Please design the floor of a field robot's tub, 40 a year. x is from the middle, y back from the drive axle, heights from its underside.

- End walls: outer faces at y −200 and 1,118, front corners cut 90 at 45°.
- Side panels: outer faces x ±528, feet 25.2 up.
- Two 50 square tubes lie across it at y 262 and 895 and run out through the sides.
- Two 50 kg batteries stand between them.
- Lugs 4.76 thick: x ±299.6 and ±350.4 at y 380 and 862; ±244.6 and ±291.4 at −160; ±31.1 and ±368.9 at 578.5. 6.35 thick: ±452.8 at 1,060. 7.94 thick: ±258 at −23.2.
- M12 sensors: ±258, −187.
- Grommets for 60 and 32 holes: x 0, y 745 and 840.
- M6 buffers on top: (±210, −130 and 205), (0 and ±475, 955 and 1,085).

Rain gets in.

The floor joins most of the tub's pieces, so the position of its openings matters most. I laser-cut it from 3.04 S235 sheet and fold it.

Each long edge turns up at 45° and rises 23 at its outer face and 25.15 at its inner corner, which meets the panel's foot and stiffens the edge. The fold stops for 52 at each cross tube, so the tube can run out over it. As a relief, the floor is notched there 5 deep from the line where the bend begins. The front corners are cut at 45° to follow the nose.

Each lug gets a slot 16.2 long and 0.2 wider than its plate. Its tab then sets its place before welding, without a jig.

Three millimetres hold only three turns of an M6 thread, so the ten buffers screw into clinch nuts in 8.7 holes.

The tubes would dam any water, so ten 8 drain holes lie in the bays ahead of, between and behind them. The sheet is powder-coated after welding.

CAD program (CadQuery, mm):

```python
"""Floor."""

import math
import cadquery as cq

T2 = 1.9
T3 = 3.04
T5 = 4.76
T6 = 6.35
T8 = 7.94
FOLD_R = {T2: 2.5, T3: 3.2, T5: 7, T6: 8}
CLINCH_HOLE = {4: 5.4, 5: 6.4, 6: 8.7}  # sheet takes its threads from self-clinching nuts
BODY_HALF = 528
NOSE = -200
TAIL = 1118
NOSE_CORNER = 90
CHINE = 23
CROSS_TUBE = 50
CROSS_Y = (262, 895)
TAB, TAB_PLAY = 16, 0.2  # lugs are located by tabs before welding
HANGER_GAP = 46
DRAINS = [(x, y) for x in (-420, 420) for y in (-120, 210, 315, 845, 1040)]  # each side of the cross tubes
DUCT_GROMMET = (0, 745)
SIDE_GROMMET = (0, 840)
ARM_PIVOT = (1060, 434)
ARM_GAP = 72
LINK_GAP = 42
RAIL_X = 325
HANGER_Y = (380, 862)
STAY_X = 268
BUMPER_PIVOT = (-160, 425)
BUMPER_SWING = 32  # degrees
SPRING_ARM, SPRING_SPAN, LEVER_IN, FINGER = 24.5, 130, 14, (27, 16)  # these place the 7.94 lugs and the sensors
SENSOR_X, SENSOR_Y = STAY_X - LEVER_IN + T8 / 2, BUMPER_PIVOT[0] - FINGER[0]
BATTERY_X = 200
BATTERY_Y = sum(CROSS_Y) / 2
POCKET = (333, CROSS_Y[1] - CROSS_Y[0] - CROSS_TUBE)  # room for a battery, between its lugs and between the tubes
NOSE_BUFFERS = [(x, y) for x in (-210, 210) for y in (-130, 205)]
TAIL_BUFFERS = [(x, y) for x in (-475, 0, 475) for y in (955, 1085)]


def sin(a):
    return math.sin(math.radians(a))


def cos(a):
    return math.cos(math.radians(a))


def tan(a):
    return math.tan(math.radians(a))


def polar(r, a, about=(0, 0)):
    return about[0] + r * cos(a), about[1] + r * sin(a)


def setback(t, angle=90):
    """From the outer corner of a fold to where its radius begins."""
    return (FOLD_R[t] + t) * tan(angle / 2)


def mirrored(*corners):
    """The corners of a right half, from the bottom up, followed by those of the left."""
    return [*corners, *[(-x, y) for x, y in corners[::-1]]]


def both_sides(spots):
    return [(s * x, y) for s in (-1, 1) for x, y in spots]


def astride(x, gap, y):
    return [(x + k * (gap + T5) / 2, y) for k in (-1, 1)]


SPRING_EYE = polar(SPRING_ARM, 90 - BUMPER_SWING / 2)
SPRING_LUG = (BUMPER_PIVOT[0] + SPRING_EYE[0] + SPRING_SPAN, BUMPER_PIVOT[1] + SPRING_EYE[1])

half = BODY_HALF - CHINE - setback(T3, 45)
wing = CHINE / cos(45) - setback(T3, 45)
start = NOSE + half - (BODY_HALF - NOSE_CORNER) + 2
gap = CROSS_TUBE / 2 + 1
spans = [(start, CROSS_Y[0] - gap), (CROSS_Y[0] + gap, CROSS_Y[1] - gap), (CROSS_Y[1] + gap, TAIL)]


def flange(y0, y1, slant):
    """The right side's fold and wing from y0 to y1. slant shortens the wing's tip at y0."""
    r = FOLD_R[T3]
    hinge = (half, T3 + r)
    bend = (
        cq.Workplane("XZ", origin=(0, y1, 0))
        .moveTo(half, 0)
        .threePointArc(polar(r + T3, -67.5, hinge), polar(r + T3, -45, hinge))
        .lineTo(*polar(r, -45, hinge))
        .threePointArc(polar(r, -67.5, hinge), (half, T3))
        .close()
        .extrude(y1 - y0)
    )
    x, z = polar(r + T3, -45, hinge)
    width = y1 - y0
    leg = (
        cq.Workplane(cq.Plane(origin=(x, y1, z), xDir=(0, -1, 0), normal=(-sin(45), 0, cos(45))))
        .polyline([(0, 0), (width, 0), (width - slant, wing), (0, wing)])
        .close()
        .extrude(T3)
    )
    return bend.union(leg)


lugs = [
    *[spot for y in HANGER_Y for spot in astride(RAIL_X, HANGER_GAP, y)],
    *astride(STAY_X, LINK_GAP, BUMPER_PIVOT[0]),
    *astride(BATTERY_X, POCKET[0], BATTERY_Y),
]
floor = (
    cq.Workplane("XY")
    .polyline(mirrored((BODY_HALF - NOSE_CORNER, NOSE), (half, start - 2), (half, TAIL)))
    .close()
    .pushPoints([DUCT_GROMMET]).circle(60 / 2)
    .pushPoints([SIDE_GROMMET]).circle(32 / 2)
    .pushPoints(DRAINS).circle(8 / 2)
    .pushPoints(NOSE_BUFFERS + TAIL_BUFFERS).circle(CLINCH_HOLE[6] / 2)
    .pushPoints(both_sides(lugs)).rect(T5 + TAB_PLAY, TAB + TAB_PLAY)
    .pushPoints(both_sides([(BODY_HALF - ARM_GAP - T6 / 2, ARM_PIVOT[0])])).rect(T6 + TAB_PLAY, TAB + TAB_PLAY)
    .pushPoints(both_sides([(SENSOR_X, SPRING_LUG[0])])).rect(T8 + TAB_PLAY, TAB + TAB_PLAY)
    .pushPoints(both_sides([(SENSOR_X, SENSOR_Y)])).circle(12.5 / 2)
    .extrude(T3)
)
windows = (
    cq.Workplane("XY")
    .pushPoints(both_sides([(half, y) for y in CROSS_Y]))
    .rect(10, 2 * gap)
    .extrude(T3)
    .edges("|Z")
    .fillet(1.5)
)
floor = floor.cut(windows)

for k, (y0, y1) in enumerate(spans):
    side = flange(y0, y1, CHINE if k == 0 else 0)
    floor = floor.union(side).union(side.mirror("YZ"))

result = floor
```
